A ring magnet of 129 g stands still in the middle of a small motor, with the shaft turning through it. We need the piece that carries the magnet from the front flange. Positions are measured rearward from the motor's mounting face.
- Flange bore: 10.00 mm, from 4.5 to 10 mm. The front bearing ends at 4 mm and must not be touched.
- Magnet bore: 10.02 mm, from 10 to 48 mm.
- Shaft: 7 mm across from 4 mm rearward, 6 mm ahead of that; up to 8,000 rpm.
- Rotor disc: starts at 48.7 mm.
- At assembly the rotor slides in from the rear. Its copper cup, whose open front end lies at 6.3 mm once home, has 0.4 mm of air round the magnet and must not touch it, so this piece has to lead the shaft.
- Load: the magnet's weight and, at worst, its whole reaction of 1.6 N m.
- Quantity: 10,000 a year.

Both bores are met by one outside diameter, 9.98 mm, which leaves a thin film for adhesive in each. If the tube alone took the 1.6 N m, the bond in the flange would see 1,600 / 4.99 = 321 N over about 147 mm², or 2.2 MPa.

The inside is set by assembly. A 7.5 mm bore lets the 7 mm shaft stray by 0.25 mm, less than the cup's 0.4 mm, and still runs clear of it in use. The shaft's 6 mm front end could stray by 0.75 mm, but the 7 mm part starts 2.3 mm ahead of the cup, so it is in the bore before the cup reaches the magnet. The wall comes to 1.24 mm.

Precision steel tube needs only facing, chamfering and centreless grinding. Steel is stiff at this wall, and it helps the flux across the magnet's bore. The tube is 43.3 mm long, from 4.7 to 48 mm: it stays off the bearing and ends flush with the magnet, 0.7 mm short of the disc. Chamfers of 0.3 mm at all four rims lead it into its seats and lead the shaft through.

CAD program (CadQuery, mm):

```python
"""Support tube, drawn rearward from its front end: z = 0 lies 4.7 mm behind the motor's mounting face."""

import cadquery as cq

LEAD_IN = 0.3
FLANGE_LENGTH = 10
MAGNET_LENGTH = 38
TUBE_SEAT, TUBE_BORE, TUBE_START = 10, 7.5, 4.7  # the bore keeps the shaft within 0.25 while the cup slides into its gaps of 0.4
TUBE_D = TUBE_SEAT - 0.02  # bonded in flange and magnet
TUBE_LENGTH = FLANGE_LENGTH + MAGNET_LENGTH - TUBE_START

tube = (
    cq.Workplane("XY")
    .circle(TUBE_D / 2)
    .circle(TUBE_BORE / 2)
    .extrude(TUBE_LENGTH)
    .faces("<Z or >Z")
    .edges()
    .chamfer(LEAD_IN)
)

result = tube
```
